The cap closes the front of an actuator's tube to IP54 and houses the seal of a sliding 20 mm rod, 20,000 a year. From its face on the tube's gasket, z forward, it takes a rod guide with a 24.2 mm flange to z=1.5 and a 22.4 mm nose to z=2.5, and ahead of that nose an O-ring of 20 x 1.5 mm; the guide alone carries the rod. The tube is 26 mm round with a chamber 22.8 mm high out to x=20.4, and has ports for four 2.9 mm tapping screws at radius 14.6 (55, 137, 223 and 305 degrees) that squeeze the gasket from 1 to 0.8 mm; a bracket passes at z=12, screw heads included.

A seal groove is normally an undercut. Here I leave it open toward the tube, and the guide's nose becomes its rear wall, so a plain two-plate mould forms it.

The groove is 22.6 mm across and 2 mm long. The cord is squeezed by 1.5 - (22.6 - 20) / 2 = 0.2 mm, or 13%, which seals with little drag. A 20 degree lead-in lets the greased ring enter without being cut. The front hole is 21 mm, so it stands 0.5 mm clear of the rod all round.

The cap is 5.5 mm thick, with a 0.7 mm rim round the rod that backs up the wall ahead of the seal. Over the chamber it is hollowed by 3.4 mm to keep the walls even. Glass-filled nylon stays stiff between the four screws, and the outline stands 0.3 mm proud of the tube.

The part in CadQuery (millimetres):

```python
"""Front cap. z = 0 lies on the tube's gasket. The seal's groove is closed by the rod guide's nose."""

import math
import cadquery as cq

DRAFT = 1
PLASTIC_DRAFT = 0.6
TUBE_R, TUBE_SIDE, TUBE_FLAT, TUBE_RIB_R, TUBE_VALLEY_R, TUBE_CORNER_R = 13, 20.4, 11.4, 3.2, 1.2, 0.8
PORT_CIRCLE_R, PORT_ANGLES = 14.6, (55, 137, 223, 305)
CAP_T = 5.5
CAP_GROW = 0.3
CAP_EDGE_R = 0.8
CAP_SCREW_D = 3.2
CAP_HOLE_D, CAP_RIM_D, CAP_RIM_H = 21, 23, 0.7  # only the guide and the seal touch the rod
CAP_POCKET_X, CAP_POCKET_W, CAP_POCKET_H, CAP_POCKET_DEPTH, CAP_WALL = 14.4, 7.6, 18.4, 3.4, 1.8
SEAL_GROOVE_D = 22.6
SEAL_GROOVE_W = 2
SEAL_LEAD_L, SEAL_LEAD_ANGLE = 1, 20  # to ISO 3601-2; the guide's nose fills it
GUIDE_FLANGE_T = 1.5
GUIDE_SEAT_D = 24.4


def polar(r, angle):
    return r * math.cos(math.radians(angle)), r * math.sin(math.radians(angle))


def slope(angle):
    return math.tan(math.radians(angle))


PORTS = [polar(PORT_CIRCLE_R, a) for a in PORT_ANGLES]


def rounded(sketch, inside=0, outside=0):
    """The sketch's outline with a radius in its inside corners and another on its outside ones."""
    outline = sketch.reset().wires().val()
    for amount in (inside, -inside - outside, outside):
        if amount:
            outline = outline.offset2D(amount)[0]
    return cq.Workplane("XY").add(outline).toPending()


def tube_outline(grow=0):
    """The round body, its four screw ribs and the flat-sided switch chamber."""
    side = TUBE_SIDE + grow
    outline = (
        cq.Sketch()
        .circle(TUBE_R + grow)
        .push([(side / 2, 0)])
        .rect(side, 2 * (TUBE_FLAT + grow))
        .reset()
        .push(PORTS)
        .circle(TUBE_RIB_R + grow)
        .reset()
        .clean()
        .vertices(">X")
        .fillet(TUBE_CORNER_R + grow / 3)
    )
    return rounded(outline, inside=TUBE_VALLEY_R - min(grow, 0.2))


SEAL_FROM = GUIDE_FLANGE_T + SEAL_LEAD_L

groove, groove_end, top = SEAL_GROOVE_D / 2, SEAL_FROM + SEAL_GROOVE_W, CAP_T + CAP_RIM_H
gland = [(groove + SEAL_LEAD_L * slope(SEAL_LEAD_ANGLE), GUIDE_FLANGE_T), (groove, SEAL_FROM), (groove, groove_end), (CAP_HOLE_D / 2, groove_end), (CAP_HOLE_D / 2, top)]
bore = (
    cq.Workplane("XZ")
    .polyline([(0, GUIDE_FLANGE_T), *gland, (0, top)])
    .close()
    .revolve(360, (0, 0), (0, 1))
)
pocket_outline = (
    cq.Sketch()
    .push([(CAP_POCKET_X, 0)])
    .rect(CAP_POCKET_W, CAP_POCKET_H)
    .reset()
    .circle(GUIDE_SEAT_D / 2 + CAP_WALL, mode="s")
    .clean()
)
pocket = (
    rounded(pocket_outline, outside=1)
    .extrude(CAP_POCKET_DEPTH, taper=DRAFT)
    .faces(">Z")
    .edges()
    .fillet(0.5)
)
rim = (
    cq.Workplane("XY", origin=(0, 0, CAP_T))
    .circle(CAP_RIM_D / 2)
    .extrude(CAP_RIM_H, taper=DRAFT)
    .faces(">Z")
    .edges()
    .fillet(0.4)
)
guide_seat = cq.Workplane("XY").circle(GUIDE_SEAT_D / 2).extrude(GUIDE_FLANGE_T, taper=DRAFT)
screw_holes = cq.Workplane("XY").pushPoints(PORTS).circle(CAP_SCREW_D / 2).extrude(CAP_T, taper=PLASTIC_DRAFT)

cap = (
    tube_outline(CAP_GROW)
    .extrude(CAP_T, taper=DRAFT)
    .faces(">Z")
    .edges()
    .fillet(CAP_EDGE_R)
    .union(rim)
    .cut(guide_seat)
    .cut(bore)
    .cut(screw_holes)
    .cut(pocket)
)

result = cap
```
